Nineteen fabric tubes, 8 mm in bore, 450 mm long and 9 mm apart, hold the filling of a battery's positive plate. This part carries current out of them and holds the row together. With the tube tops as z = 0, its connection passes up through a strap slot centred at x = -63 mm. The slot narrows from 26 x 6 mm at z = 36 to 25.3 x 5.3 mm at z = 46, where it is welded.

At z = -450 a plastic bar closes the tubes and grips the conductors in 3.1 mm holes. Separators 8.8 mm apart stand to z = 24, and the plate may grow 10 mm upwards. The plate carries 250 A for 5 s in acid. The foundry stocks no lead, so its first castings prove the die and the fit. Yearly need: 180,000.

A conductor must run down the middle of every tube, so 19 spines hang from one top bar, 171 x 12 x 5 mm. Each is 3.2 mm across: 250 A over 19 spines of 8 mm² is 1.6 A/mm².

The first castings are zinc, made by hot-chamber die casting. They prove only the die and the fit, since a working grid needs lead alloy to survive the acid. Metal enters at pads halfway down the spines, which halves the 450 mm run. The pads stay inside the tube's bore once the gate is linished.

Four fins on each spine, 7.7 mm across and set alternately at right angles, centre it in the 8 mm bore. A 7.8 mm shoulder plugs the tube's top, and a 3.4 mm barb at the tip bites into the closing bar. The bar's top is at z = 12, so after 10 mm of growth it is still below the separators' edge. The 25 x 5 mm lug ends flush with the strap for welding.

The part in build123d (millimetres):

```python
"""Spine grid. Like the cloth and the filling of a positive plate, it has z = 0 at the top of the tubes."""

from math import radians, tan
from build123d import *

EDGE = 0.5
REST_TOP = 20
REST_PITCH = 48
RESTS = 4
PLATE_W = 171
LUG_W = 25
LUG_X = 63
GRID_DRAFT = 6
SPINES, SPINE_D, SPINE_PITCH = 19, 3.2, 9
BAR_H, BAR_T, SHOULDER_D, SHOULDER_H = 12, 5, 7.8, 6
BARB_D, BARB_L = 3.4, 1.5  # the spine's tip bites into the bottom bar
FIN_T, FIN_L, FIN_SPAN, FIN_DEPTHS = 1.5, 12, 7.7, (90, 180, 270, 360)
STUD_W, STUD_L, STUD_H, STUD_DEPTH, STUD_DRAFT = 3.6, 2.5, 3.5, 225, 3  # ramped gate pad, clear of the tube
TUBE_L = 450
FOOT_T = 3
FRAME_W = 4
TOE_W = 18
TOE_H = 5
SEP_ABOVE = 12
STRAP_T = 10
COMB_ROOM = 12  # over the separators, for the steel comb that backs and cools the welds
TUBE_TOP = REST_TOP + FOOT_T + TUBE_L
PLATE_TOP = TUBE_TOP + BAR_H
STRAP_Z = PLATE_TOP + SEP_ABOVE + COMB_ROOM
STRAP_TOP = STRAP_Z + STRAP_T
LUG_H = STRAP_TOP - PLATE_TOP


def plate_blank(height, thickness, lug_x, toes=False):
    """A slab that hangs from z = 0 with its lug above, drafted both ways from the middle plane."""
    with BuildPart() as blank:
        with BuildSketch(Plane.XZ) as outline:
            Rectangle(PLATE_W, height, align=(Align.CENTER, Align.MAX))
            with Locations((lug_x, LUG_H / 2)):
                Rectangle(LUG_W, LUG_H)
            if toes:
                with Locations((0, -height - TOE_H / 2)), GridLocations(REST_PITCH, 0, RESTS, 1):
                    Rectangle(TOE_W, TOE_H)
            fillet(outline.vertices(), FRAME_W / 2)
        extrude(amount=thickness / 2, taper=GRID_DRAFT)
        mirror(about=Plane.XZ)
    return blank.part


def spine(span=FIN_SPAN):
    """One spine: a shoulder that plugs the tube, crossed centring fins and a barbed tip."""
    r, shoulder, tip = SPINE_D / 2, SHOULDER_D / 2, -TUBE_L
    with BuildPart() as rod:
        with BuildSketch(Plane.XZ):
            Polygon((0, tip), (r - EDGE, tip), (BARB_D / 2, tip + BARB_L), (r, tip + BARB_L), (r, -2 * SHOULDER_H),
                    (shoulder, -SHOULDER_H), (shoulder, 1), (r, SHOULDER_H), (0, SHOULDER_H), align=None)
        revolve(axis=Axis.Z)
        for depth, plane in zip(FIN_DEPTHS, (Plane.XZ, Plane.YZ, Plane.XZ, Plane.YZ)):
            with BuildSketch(plane) as fin:
                with Locations((0, -depth)):
                    Rectangle(span, FIN_L)
                chamfer(fin.vertices(), shoulder - 1)
            extrude(amount=FIN_T / 2, both=True)
        for y, length in ((0, FIN_L), (STUD_H, STUD_L)):
            with BuildSketch(Plane.XZ.offset(-y)), Locations((0, -STUD_DEPTH)):
                Rectangle(STUD_W - 2 * (STUD_H - y) * tan(radians(STUD_DRAFT)), length)
        loft()
    return rod.part


bar, rod = plate_blank(BAR_H, BAR_T, -LUG_X), spine()
with BuildPart() as grid:
    with Locations((0, 0, BAR_H)):
        add(bar)
    with GridLocations(SPINE_PITCH, 0, SPINES, 1):
        add(rod)

result = grid.part
```
